Inside the sheet-metal collar that rides round a robot's column, a flat cable must be covered on the left side. Lengths are measured rearward from the torso plate, heights from the collar's top edge. A 3 mm strap runs back to a weld at 202 mm, where the collar's back begins; its side flange goes on to a bend at about 223 and stands from 122 below to 217 above. That flange carries some 2 kg of electronics and is too limp on its own. The cable, 2 mm thick and up to 14 wide, runs level along the inside, 58 mm below the top edge. Only 5 mm is free between the collar's inner face and the column, which slides past over the whole lift. 60 are needed a year.

Cover and stiffener share one flat piece, because 5 mm has no room for two. It is 3.5 mm thick, which leaves 1.5 mm to the column. A plastic strip that thin would add little stiffness, so it is milled from 6061.

A level arm 24 mm high follows the cable from the torso to the rear. On the side toward the collar it has a groove 15 mm wide and 2.3 deep, closed by the strap itself; 1.2 mm of metal remains over the cable. In a groove of 14 the widest cable would have no play sideways; 15 gives it 1 mm, and leaves 4.5 mm of the arm on each side.

Near the weld the piece widens to 114 mm in height and bridges the joint between strap and flange. From there a strip 14 mm wide climbs the flange to 203 mm above the top edge. Six M3 threads go right through, so short screws from outside clamp it to the sheet and nothing stands out toward the column. Five of them sit 190 mm or more behind the torso plate. With these alone the arm's front 189 mm would hang free: some 2.3 N at its end, which a springy cable can give, would bend it the 1.5 mm to the column. So the arm's upper edge has an ear at the front end, 17 mm long and 12 high, with the sixth thread 12 mm behind the torso plate and 40 mm below the collar's top edge. The strap's designer is asked for a 3.4 mm hole to match.

The model is in FreeCAD.

```python
"""Cable duct left. Lies inside the collar: it covers the flat lead that runs along the strap, and stiffens the back's flange.

x runs forward, and the torso plate's rear face lies at x = 32; y = 0 is the column's middle and z = 0 the collar's top edge.
"""

import math
import FreeCAD as App
import Part
from FreeCAD import Vector


def outline(y, corners):
    """A face through square corners (x, z, radius)."""
    points, runs = [Vector(c[0], y, c[1]) for c in corners], []
    for k, (p, corner) in enumerate(zip(points, corners)):
        radius = corner[2]
        back, ahead = (points[k - 1] - p).normalize(), (points[(k + 1) % len(points)] - p).normalize()
        middle = p + (back + ahead) * (radius * (1 - math.sqrt(0.5)))
        runs.append([p + back * radius, middle, p + ahead * radius])
    edges = []
    for run, following in zip(runs, runs[1:] + runs[:1]):
        edges.append(Part.Arc(*run).toShape())
        edges.append(Part.LineSegment(run[-1], following[0]).toShape())
    return Part.Face(Part.Wire(edges))


TORSO_REAR = 32
COLLAR_T = 3
COLLAR_HALF = 120
COLLAR_REAR = -198
COLLAR_LOW = -122
PACK_TOP = 217
COLLAR_SEAM = -170
DUCT_T, DUCT_Z, FLAT_D = 3.5, -58, 2  # the leads in the collar are flat
DUCT_SCREW_D = 3
DUCT_SCREWS = [(-158, -110), (-158, -12), (-179, 45), (-179, 120), (-179, 195), (20, -40)]  # x, z

inner, rear, low, high = COLLAR_HALF - COLLAR_T, COLLAR_REAR + 12, DUCT_Z - 12, DUCT_Z + 12
corners = [(rear, COLLAR_LOW + 4, 3), (-150, COLLAR_LOW + 4, 3), (-150, low, 6), (TORSO_REAR - 1, low, 3),
           (TORSO_REAR - 1, high + 12, 3), (14, high + 12, 3), (14, high, 6),  # an ear for the screw near the torso
           (-150, high, 6), (-150, -4, 3),
           (COLLAR_SEAM - 2, -4, 6), (COLLAR_SEAM - 2, PACK_TOP - 14, 3), (rear, PACK_TOP - 14, 3)]

duct = outline(inner, corners).extrude(Vector(0, -DUCT_T, 0))
channel = Part.makeBox(TORSO_REAR - rear, FLAT_D + 0.3, 15, Vector(rear, inner - FLAT_D - 0.3, DUCT_Z - 7.5))
holes = [Part.makeCylinder(DUCT_SCREW_D / 2, DUCT_T, Vector(x, inner, z), Vector(0, -1, 0)) for x, z in DUCT_SCREWS]
duct = duct.cut([channel] + holes).removeSplitter()

result = duct
Part.show(result)
```
